This frame joins four ropes to the gimbal of a flying stadium camera; ten are needed a year, for outdoor use, and each rope can pull 1.2 kN in the frame's plane, sometimes only two opposite ones. From its centre, rope knuckles swivel on upright pins at radius 124 mm on the diagonals, in 10 mm bushes with 1 mm flanges, and their forks open 14.2 mm; 14 mm gimbal trunnions lie on the x axis, with flanges seated at x = ±101 and held by M3 screws at y = ±12. A gear sector sits against the inner face at x = 91, with M4 screws at y = -25.5, z = ±5, two damper posts stand on the top face at z = 10, with M3 screws at x = ±94.5, y = ±37, and the gimbal needs a clear window 181 mm square, whose corners may be cut off beyond 105.2 mm on the diagonal.

Two opposite ropes are the hard case. They put 424 N across each bar, and over half a 192 mm side that is 41 N m at the corner. A bar 10 mm wide and 20 high then sees 122 MPa, so I mill the frame in one piece from 7075 plate, with no joints in the rope's path.

The corners are cut off by bars 14 mm thick at mid-height, which brings the metal out to radius 120 and keeps the ears short. Each ear is thinned to 12 mm: the 14.2 mm fork less two flanges and 0.1 mm of play a side. Its 9 mm radius leaves 4 mm round the bush, so the pull gives 1200 / (2 × 4 × 12) = 12.5 MPa. A bush is pressed in from each face, so the seat has a 0.5 mm lead-in at both ends; with one only on top, the lower bush would have to start on a sharp edge.

The window is 182 mm across. Its hollow corners have a 3.2 mm radius for a 6 mm cutter. Trunnion seats and screw holes are drilled in a jig, and the seats are then reamed to 14 H7 through slip bushes in the same jig, each from its own side, so that they line up.

The part in CadQuery (millimetres):

```python
"""Rope frame."""

import math
import cadquery as cq

CLEAR = {2: 2.4, 2.5: 2.9, 3: 3.4, 4: 4.5, 5: 5.5}
LEAD = 0.5  # lead-in of seats
FRAME_OUT, FRAME_IN, FRAME_H = 101, 91, 20
CORNER_OUT, CORNER_STEP, CORNER_IN = 120, 113, 106  # along the diagonal
FRAME_FILLET = 3.2  # of the hollow corners; the gimbal swings close past one of them
SWIVEL_AT, EAR_R, EAR_T = 124, 9, 12
SWIVEL_SEAT = 10
UPRIGHT_T = 7
UPRIGHT_SCREW = 37
TRUNNION_D = 14
TRUNNION_SCREW = 12
PITCH_SECTOR_SCREWS = [(25.5, -5), (25.5, 5)]


def octagon(half, diagonal):
    cut = diagonal * math.sqrt(2) - half
    return [(half, -cut), (half, cut), (cut, half), (-cut, half), (-half, cut), (-half, -cut), (-cut, -half), (cut, -half)]


UPRIGHT_SCREWS = [(i * (FRAME_IN + UPRIGHT_T / 2), j * UPRIGHT_SCREW) for i in (1, -1) for j in (1, -1)]
PITCH_SECTOR_HOLES = [(-y, z) for y, z in PITCH_SECTOR_SCREWS]

ears = (
    cq.Workplane("XY")
    .polarArray(SWIVEL_AT - EAR_R / 2, 45, 360, 4)
    .slot2D(3 * EAR_R, 2 * EAR_R)
    .extrude(FRAME_H / 2, both=True)
)
opening = (
    cq.Workplane("XY")
    .polyline(octagon(FRAME_IN, CORNER_IN))
    .close()
    .extrude(FRAME_H / 2, both=True)
    .edges("|Z")
    .fillet(FRAME_FILLET)
)
# the roots of the ears are nearer to the middle than the other upright edges
part = (
    cq.Workplane("XY")
    .polyline(octagon(FRAME_OUT, CORNER_OUT))
    .close()
    .extrude(FRAME_H / 2, both=True)
    .union(ears)
    .edges("|Z")
    .filter(lambda e: math.hypot(e.Center().x, e.Center().y) < CORNER_OUT + 1)
    .fillet(FRAME_FILLET)
    .cut(opening)
)

for side in (1, -1):  # the ears are thinned for the knuckles
    part = part.cut(
        cq.Workplane("XY")
        .workplane(offset=side * EAR_T / 2)
        .polarArray(CORNER_STEP + 15, 45, 360, 4)
        .rect(30, 80)
        .extrude(side * FRAME_H)
    )

# swivel seats, with the same lead-in for the upper and lower bushes
part = (
    part.cut(
        cq.Workplane("XY")
        .polarArray(SWIVEL_AT, 45, 360, 4)
        .circle(SWIVEL_SEAT / 2)
        .extrude(FRAME_H / 2, both=True)
    )
    .edges("%CIRCLE")
    .filter(lambda e: abs(e.radius() - SWIVEL_SEAT / 2) < 1e-3)
    .chamfer(LEAD)
)

# trunnion seats
part = (
    part.cut(cq.Workplane("YZ").circle(TRUNNION_D / 2).extrude(FRAME_OUT, both=True))
    .faces(">X or <X")
    .edges("%CIRCLE")
    .chamfer(LEAD)
)

# screws
bar = FRAME_OUT - FRAME_IN
part = (
    part.cut(
        cq.Workplane("YZ")
        .pushPoints([(-TRUNNION_SCREW, 0), (TRUNNION_SCREW, 0)])
        .circle(3 / 2)
        .extrude(FRAME_OUT, both=True)
    )
    .cut(
        cq.Workplane("YZ", origin=(FRAME_IN, 0, 0))
        .pushPoints(PITCH_SECTOR_HOLES)
        .circle(CLEAR[4] / 2)
        .extrude(bar)
    )
    .cut(
        cq.Workplane("XY")
        .pushPoints(UPRIGHT_SCREWS)
        .circle(CLEAR[3] / 2)
        .extrude(FRAME_H / 2, both=True)
    )
)

result = part
```
